- Upper shell of an inspection drone. It keeps rain off the electronics and carries the satellite receiver.
- Datum: rim of the lower shell, aircraft centre, nose toward -y. The rim's half widths are 48 mm at y ±163, 70 at ±104, 104 at ±70 and 112 amidships.
- A 2 mm foam gasket lies on the rim, and round each knob on the upper frame plate, whose top is level with the rim. It wants about 30 % squeeze.
- Eight seats, 5 mm below the rim, have 3.4 mm holes reached from below: (±38, ±144), (±96, ±45).
- Receiver: 60 mm disc centred at (0, -85), underside 74 mm up, three holes on a 48 mm circle. Its lead goes down inside. A housing covers it down to the roof, and takes its three screws.
- Under the cover: a flight controller 68 x 44 mm, 18 mm high, in the middle, a radio 56 x 34 mm, 14 mm high, at (0, 79), and a lead loop up to 33 mm.
- A 14 mm knob, 117 mm out on each diagonal, is turned by fingers from outside.
- 200 a year.

The faceted shape, posts and bosses belong in one piece, so I mould it in PA6-GF30, with walls of about 1.6 to 2.2 mm, 1.3 mm in the posts, and 0.7 degrees of draft on posts and recesses.

Eight bosses reach down to the seats and stop there. They hold the rim 1.4 mm above the lower shell, so the screws cannot crush the gasket, which sticks on a land 3.1 mm wide along the outline. The bosses are cored for thread-forming screws from below, so these eight leave no holes in the roof.

Round each knob the cover steps back in a recess 35 mm wide at the rim. A plain 1.6 mm wall would be too narrow a land there, and a 3.1 mm strip of gasket would overhang it by 1.5 mm. So the recess walls step back from the knob by 1.5 mm above a lip 1.6 mm high, and the land is 3.1 mm wide there too. Above the lip the recess is 38 mm wide, leaving about 12 mm for a finger on either side. The receiver stands on three hollow posts, and its screws go up inside them. Its lead passes a 12 mm hole in a dome that rises 6 mm above the deck, so water lying there does not run in. The mould is fed at that dome, and drilling the hole removes the sprue.

CAD program (build123d, mm):

```python
"""Cover. z = 0 at its rim."""

import functools
import math
from build123d import *

ARM_Z = 345                         # height of the arm tubes' axes
ARM_ANGLES = (-45, 45, 135, 225)    # arms 1 and 3 carry the clockwise rotors
PLATE = 2
ROOT_HIGH = 13
UPPER_Z = ARM_Z + ROOT_HIGH         # underside of the upper frame plate
RIM_Z = UPPER_Z + PLATE             # rim of the lower shell
CLEAR_M3 = 3.4
HEAD_ROOM = 6.6                     # bore of a post, up which a screw's head goes
GASKET_GAP = 1.4
GASKET_W = 3.1
COVER_Z = RIM_Z + GASKET_GAP
COVER_ROWS = [
    (COVER_Z + 1.2, (48, 163), (70, 104), (104, 70), 112),
    (368, (46, 153), (67, 100), (98, 67), 107),
    (374, (43.5, 143), (63, 95), (89, 63), 98),
    (380, (41, 133), (58, 90), (77, 59), 85),
    (386, (39, 123), (54, 85), (69, 55), 76),
    (392, (37, 113), (50, 79), (62, 52), 69),
    (398, (35, 103), (46, 73), (56, 48), 63),
    (404, (33, 93), (42, 67), (50, 45), 57),
]
BELT = COVER_ROWS[0]
DRAFT = 0.7                         # of posts, bosses and recesses
DECK_Z = 405
SHELL_R, SHELL_WALL = 10, 1.6
NOTCH_R, NOTCH_W = 107, 35          # the cover steps back round each arm lock
COVER_SCREWS = [(sx * x, sy * y) for x, y in ((38, 144), (96, 45)) for sx in (1, -1) for sy in (1, -1)]
COVER_BOSS_Z, WELL_SEAT = 355, 2.5
HOUSING_Y = -85
MAST_R, MAST_Z, MAST_HOLE = 24, 434, 12     # posts of the satellite receiver, and the hole for its lead
WEIR_R, WEIR_Z, WEIR_L = 7, 411, 14         # keeps the rain on the deck out of that hole
MAST_L, COVER_BOSS_L = 40, 30               # both run out in the cover's wall
CUT = Mode.SUBTRACT
HANGING = (Align.CENTER, Align.CENTER, Align.MAX)


def level(z):
    return Plane.XY.offset(z)


def side(y=0):
    """The plane at y, drawn in x and z; it extrudes toward -y."""
    return Plane.XZ.offset(-y)


def outline(points, plane=Plane.XY, radius=0):
    """A polygon. A third number at a corner is its radius."""
    corners = [(*p, radius)[:3] for p in points]
    if sum(a[0] * b[1] - a[1] * b[0] for a, b in zip(corners, corners[1:] + corners[:1])) < 0:
        corners.reverse()
    with BuildSketch(plane) as sketch:
        Polygon(*[c[:2] for c in corners], align=None)
        for x, y, r in corners:
            if r:
                fillet(sketch.vertices().sort_by_distance((x, y, 0))[0], r)
    return sketch.sketch


def discs(d, points=((0, 0),), plane=Plane.XY):
    with BuildSketch(plane) as sketch:
        with Locations(*points):
            Circle(d / 2)
    return sketch.sketch


def ring_of(r, count, start=0, centre=(0, 0)):
    turns = [math.radians(start + 360 * i / count) for i in range(count)]
    return [(centre[0] + r * math.cos(t), centre[1] + r * math.sin(t)) for t in turns]


def all_round(quarter):
    """A plan that is symmetric both ways, from the corners of its quarter at +x, -y."""
    half = quarter + [(p[0], -p[1], *p[2:]) for p in reversed(quarter) if p[1]]
    return half + [(-p[0], *p[1:]) for p in reversed(half)]


def shell_plan(row, inset=0, z=0):
    """The shell's outline at one row, drawn in by inset."""
    points = all_round([(x, -y) for x, y in row[1:4]] + [(row[4], 0)])
    drawn = []
    for a, b, c in zip(points[-1:] + points, points, points[1:] + points[:1]):
        u, v = (Vector(b) - Vector(a)).normalized(), (Vector(c) - Vector(b)).normalized()
        shift = Vector(-u.Y - v.Y, u.X + v.X) * (inset / (1 + u.dot(v)))
        drawn.append((b[0] + shift.X, b[1] + shift.Y))
    return outline(drawn, level(z), SHELL_R - inset)


def notches(margin=0, z=0, width=NOTCH_W):
    """The four recesses round the arm locks."""
    with BuildSketch(level(z)) as sketch:
        with PolarLocations(NOTCH_R + 20, 4, ARM_ANGLES[0]):
            Rectangle(40 + 2 * margin, width + 2 * margin)
    return sketch.sketch


def tapered(z0, r0, z1):
    """A point of a drafted wall that has the radius r0 at z0 and widens upward."""
    return r0 + (z1 - z0) * math.tan(math.radians(DRAFT)), z1


@functools.cache
def screw_boss(length):
    """Stands on its mouth; cored for a thread-forming screw 2.9."""
    with BuildPart() as boss:
        revolve(outline([(1.2, 0), (3, 0), tapered(0, 3, length), (tapered(length, 1.2, 0)[0], length)], side()))
    return boss.part


def screw_well(length, solid=False):
    """The hole from below, up which a screw goes to its seat at z = 0; or the tube round it."""
    top, r = (WELL_SEAT, HEAD_ROOM / 2 + 1.3) if solid else (0, HEAD_ROOM / 2)
    with BuildPart() as well:
        revolve(outline([(0, top), (r, top), (tapered(-length, r, top)[0], -length), (0, -length)], side()))
        if not solid:
            extrude(discs(CLEAR_M3), WELL_SEAT)
    return well.part


MAST_SCREWS = ring_of(MAST_R, 3, 90)


@functools.cache
def cover_skin():
    with BuildPart() as skin:
        loft([shell_plan(row, 0, row[0] - COVER_Z) for row in COVER_ROWS])
        top = COVER_ROWS[-1]
        loft([shell_plan(top, 0, top[0] - COVER_Z), shell_plan(top, 2.5, DECK_Z - COVER_Z)], ruled=True)
        extrude(shell_plan(BELT), BELT[0] - COVER_Z)
    return skin.part


MAST_WELLS = [(x, HOUSING_Y + y, MAST_Z - WELL_SEAT - COVER_Z) for x, y in MAST_SCREWS]


def weir(wall=0):
    """The dome that is drilled for the receiver's lead: its core, or with a wall its outside."""
    top, r = WEIR_Z - COVER_Z - SHELL_WALL + wall, WEIR_R + wall
    with BuildPart() as dome:
        with Locations((0, HOUSING_Y, top)):
            Cone(tapered(0, r, WEIR_L)[0], r, WEIR_L, align=HANGING)
    return dome.part


@functools.cache
def cover_room():
    with BuildPart() as room:
        loft([shell_plan(row, 1.4, row[0] - BELT[0]) for row in COVER_ROWS])
        loft([shell_plan(BELT, GASKET_W), shell_plan(BELT, GASKET_W + 1, DECK_Z - COVER_Z)], ruled=True, mode=Mode.INTERSECT)  # leaves the gasket's land
        extrude(notches(GASKET_W), DECK_Z - COVER_Z, taper=-DRAFT, mode=CUT)  # and leaves it round the recesses too
    return room.part


@functools.cache
def cover_moulding():
    bosses = [(x, y, COVER_BOSS_Z - COVER_Z) for x, y in COVER_SCREWS]
    with BuildPart() as room:
        add(cover_room())
        with Locations(*bosses):
            add(screw_boss(COVER_BOSS_L), mode=CUT)
    with BuildPart() as feet:
        with Locations(*bosses):
            add(screw_boss(COVER_BOSS_L))
        split(bisect_by=Plane.XY, keep=Keep.BOTTOM)
    with BuildPart() as cover:
        add(cover_skin())
        extrude(notches(), DECK_Z - COVER_Z, taper=-DRAFT, mode=CUT)
        extrude(notches(GASKET_W - SHELL_WALL, SHELL_WALL), DECK_Z - COVER_Z, taper=-DRAFT, mode=CUT)  # the walls step back above a lip, which widens the gasket's land
        # hollow posts for the satellite receiver and its housing, the weir, and the bosses that stop on the lower shell
        with Locations(*MAST_WELLS):
            add(screw_well(MAST_L, solid=True))
            add(screw_well(MAST_L), mode=CUT)
        add(weir(SHELL_WALL))
        add(weir(), mode=CUT)
        add(room.part, mode=CUT)
        add(feet.part)
    return cover.part


with BuildPart() as cover:
    add(cover_moulding())
    extrude(discs(MAST_HOLE, [(0, HOUSING_Y)]), WEIR_Z - COVER_Z, mode=CUT)  # drilled where the sprue was, for the receiver's lead

result = cover.part
```
